The suction cups of a carton gripper hang under square aluminium tubes that also lead the vacuum. This piece shuts a tube's end and carries a finger that guides the cartons.

- Tube: 6061, 50.8 mm square, with an opening 41.3 mm wide and 31.8 mm high.
- Airtight at 0.6 bar below the room's pressure, for good.
- Finger: a flat strip 7.9 mm thick that lies on the end's outer face. Two M6 × 16 screws hold it, level with the tube's middle and 13 mm to either side of it.
- The cartons may push the finger outward with 350 N, 169 mm below the tube's middle.
- Fingers get bent and must be exchangeable without touching the seal.
- The frame is painted after joining.
- Eight per gripper, 2,400 a year.

A slice of 50.8 mm square bar has the tube's outline already, so sawing and two drilled holes make the piece. In 6061-T6, the tube's own alloy, it can be welded on all round, and that weld is the seal.

The finger's screws must not open a leak, so their threads are blind. M6 threads 13 mm deep need a hole that ends 16.5 mm down with its drill point. The 19.05 mm slice leaves 2.5 mm of solid metal behind it. The screws use 8 mm of thread.

The push of 350 N at 169 mm makes 59 N m. The finger levers on the upper edge, 25.4 mm above the screws, which then pull with 2.7 kN together, or 1.35 kN each. Aluminium threads of that length hold it easily, and a bent finger comes off with two screws.

The model, in build123d:

```python
"""Bar end."""

import math
from collections import namedtuple
from build123d import *

LEAD_IN = 0.8
EDGE_BREAK = 0.5
BREAK_RUN_OUT = 0.4  # the chamfer mill's point runs so far beside the edge
POCKET_CORNER = 12
PITCH = {3: 0.5, 4: 0.7, 5: 0.8, 6: 1, 8: 1.25, 10: 1.5, 12: 1.75, 16: 2, 20: 2.5, 24: 3}
TAP_DRILL = {3: 2.5, 4: 3.3, 5: 4.2, 6: 5, 8: 6.8, 10: 8.5, 12: 10.2, 16: 14, 20: 17.5, 24: 21}
G14, G14_PITCH, G14_DRILL = 13.16, 1.337, 11.8  # G1/4, ISO 228
NOTCH_DEPTH = 2  # of a V-groove
BAR = 50.8
END_T = 19.05


def lift(z):
    return Pos(0, 0, z)


def outline(corners):
    """A closed wire through corners (x, y) or (x, y, radius)."""
    points, ends, edges = [Vector(c[0], c[1]) for c in corners], [], []
    for k, (corner, p) in enumerate(zip(corners, points)):
        a, b = (points[k - 1] - p).normalized(), (points[(k + 1) % len(points)] - p).normalized()
        r, half = corner[2] if len(corner) > 2 else 0, math.radians(a.get_angle(b)) / 2
        ends.append((p + a * (r / math.tan(half)), p + (a + b).normalized() * (r / math.sin(half) - r), p + b * (r / math.tan(half))) if r else (p,))
    for k, end in enumerate(ends):
        edges.append(Edge.make_line(ends[k - 1][-1], end[0]))
        if len(end) > 1:
            edges.append(Edge.make_three_point_arc(*end))
    return Wire(edges)


def turned(profile, at=Location()):
    """The half section (r, z[, radius]) revolved about z."""
    return at * Solid.revolve(Plane.XZ * Face(outline(profile)), 360, Axis.Z)


def rectangle(w, h, radius=0, centre=(0, 0)):
    return [(centre[0] + x * w / 2, centre[1] + y * h / 2, radius) for x, y in ((-1, -1), (1, -1), (1, 1), (-1, 1))]


def inset(corners, by):
    """The corners of the outline that lies so far inside."""
    points, out = [Vector(c[0], c[1]) for c in corners], []
    hand = math.copysign(1, sum(points[k - 1].cross(p).Z for k, p in enumerate(points)))
    for k, (corner, p) in enumerate(zip(corners, points)):
        a, b = (p - points[k - 1]).normalized(), (points[(k + 1) % len(points)] - p).normalized()
        q = p + Vector(0, 0, hand).cross(a + b) * (by / (1 + a.dot(b)))
        out.append((q.X, q.Y, corner[2] - by * math.copysign(1, hand * a.cross(b).Z) if corner[2:] and corner[2] else 0))
    return out


def slab(corners, z0, z1):
    return Solid.extrude(lift(z0) * Face(outline(corners)), (0, 0, z1 - z0))


Hole = namedtuple("Hole", "spot d depth tap flat ream sink", defaults=(None, False, None, 0))
Pocket = namedtuple("Pocket", "name spot w length high")
Notch = namedtuple("Notch", "name spot run ramps", defaults=(4,))
Tongue = namedtuple("Tongue", "name spot t length w high")
Break = namedtuple("Break", "name spot shape side size", defaults=(1, EDGE_BREAK))
Saddle = namedtuple("Saddle", "name spot rim size")


def tapped(spots, m, depth, pitch=None):
    drill = G14_DRILL if m == G14 else m - pitch if pitch else TAP_DRILL[m]
    pitch = G14_PITCH if m == G14 else pitch or PITCH[m]
    return [Hole(s, drill, depth + math.ceil(2 * pitch), (m, pitch, depth)) for s in spots]


def bore_of(hole):
    r, point = hole.d / 2, 0 if hole.flat else 0.3 * hole.d
    if hole.tap:
        mouth = [(hole.tap[0] / 2, 0), (hole.tap[0] / 2, -hole.tap[2]), (r, -hole.tap[2])]
    elif hole.ream:
        mouth = [(hole.ream / 2, 0), (hole.ream / 2, -hole.depth)]
    else:
        mouth = [(hole.sink / 2, 0), (r, r - hole.sink / 2)] if hole.sink else [(r, 0)]
    return turned([(0, 0), *mouth, (r, -hole.depth), (0, -hole.depth - point)], hole.spot)


def chip_of(edge):
    """What an edge break takes off."""
    within, beside, deep = edge.side * (edge.size + BREAK_RUN_OUT), edge.side * BREAK_RUN_OUT, edge.size + BREAK_RUN_OUT
    if not isinstance(edge.shape, list):
        r = edge.shape / 2
        return turned([(r - within, BREAK_RUN_OUT), (r + beside, -deep), (r + beside, BREAK_RUN_OUT)], edge.spot)
    cone = Solid.make_loft([lift(BREAK_RUN_OUT) * outline(inset(edge.shape, within)), lift(-deep) * outline(inset(edge.shape, -beside))], ruled=True)
    return edge.spot * (slab(inset(edge.shape, -2 * beside), -deep, BREAK_RUN_OUT) - cone if edge.side > 0 else cone)


def on_saddle(edge, point, rise):
    """The place on a saddle's chamfer so far above a point of its rim."""
    return point + Vector(point.X, point.Y).normalized() * (edge.size + rise) + Vector(0, 0, rise)


def room_of(seat):
    if isinstance(seat, Break):
        return chip_of(seat)
    if isinstance(seat, Saddle):
        heights = [p.Z for p in seat.rim]
        rims = [[on_saddle(seat, p, z - p.Z) for p in seat.rim] for z in (min(heights) - 3 * seat.size, max(heights) + 1)]
        return seat.spot * Solid.make_loft([Wire([Edge.make_spline(rim, periodic=True, parameters=list(range(len(rim) + 1)))]) for rim in rims], ruled=True)
    if isinstance(seat, Tongue):
        return [seat.spot * slab(rectangle(seat.length + 2, seat.w / 2, centre=(0, way * (seat.t / 2 + seat.w / 4))), 0, seat.high) for way in (1, -1)]
    if isinstance(seat, Pocket):
        return seat.spot * slab(rectangle(seat.w, seat.length, POCKET_CORNER), 0, seat.high)
    if isinstance(seat, Notch):
        flank = [(0, -NOTCH_DEPTH), (NOTCH_DEPTH + 0.5, 0.5)]
        groove = Solid.extrude(Plane.YZ.offset(-seat.run / 2) * Face(outline([*flank, (-NOTCH_DEPTH - 0.5, 0.5)])), (seat.run, 0, 0))
        end = Solid.revolve(Plane.YZ * Face(outline([*flank, (0, 0.5)])), 180, Axis.Z)
        return seat.spot * groove.fuse(*(Rot(0, 0, a) * Pos(-seat.run / 2, 0) * end for a in (0, 180)))
    r, inner, h = seat.d / 2, seat.clear / 2, seat.high
    if seat.run:
        x = seat.run / 2
        wire = Wire([Edge.make_line((-x, -r), (x, -r)), Edge.make_three_point_arc((x, -r), (x + r, 0), (x, r)), Edge.make_line((x, r), (-x, r)),
                     Edge.make_three_point_arc((-x, r), (-x - r, 0), (-x, -r))])
        return seat.spot * Solid.extrude(Face(wire), (0, 0, h))
    outer = [(r, h - LEAD_IN), (r + LEAD_IN, h)] if seat.fit == "bore" else [(r, h)]
    within = [(inner - LEAD_IN, h), (inner, h - LEAD_IN)] if seat.fit == "boss" else [(inner, h)]
    return turned([(inner, 0), (r, 0), *outer, *within], seat.spot)


def machine(seats=(), holes=()):
    """Cuts seats, counterbores and holes from the piece that is being built."""
    for seat in seats:
        add(room_of(seat), clean=False, mode=Mode.SUBTRACT)
    for size in sorted({h.d for h in holes}, reverse=True):
        add([bore_of(h) for h in holes if h.d == size], clean=False, mode=Mode.SUBTRACT)


FINGER_SCREWS = [Pos(x, 0) for x in (-13, 13)]
END_HOLES = tapped([s * lift(END_T) for s in FINGER_SCREWS], 6, 13)
corners = rectangle(BAR, BAR)
thickness = END_T
windows = ()
holes = END_HOLES

with BuildPart() as plate:
    extrude(Face(outline(corners)), thickness, dir=(0, 0, 1))
    for window in windows:
        extrude(Face(outline(window)), thickness, dir=(0, 0, 1), mode=Mode.SUBTRACT)
    machine(holes=holes)

result = plate.part
```
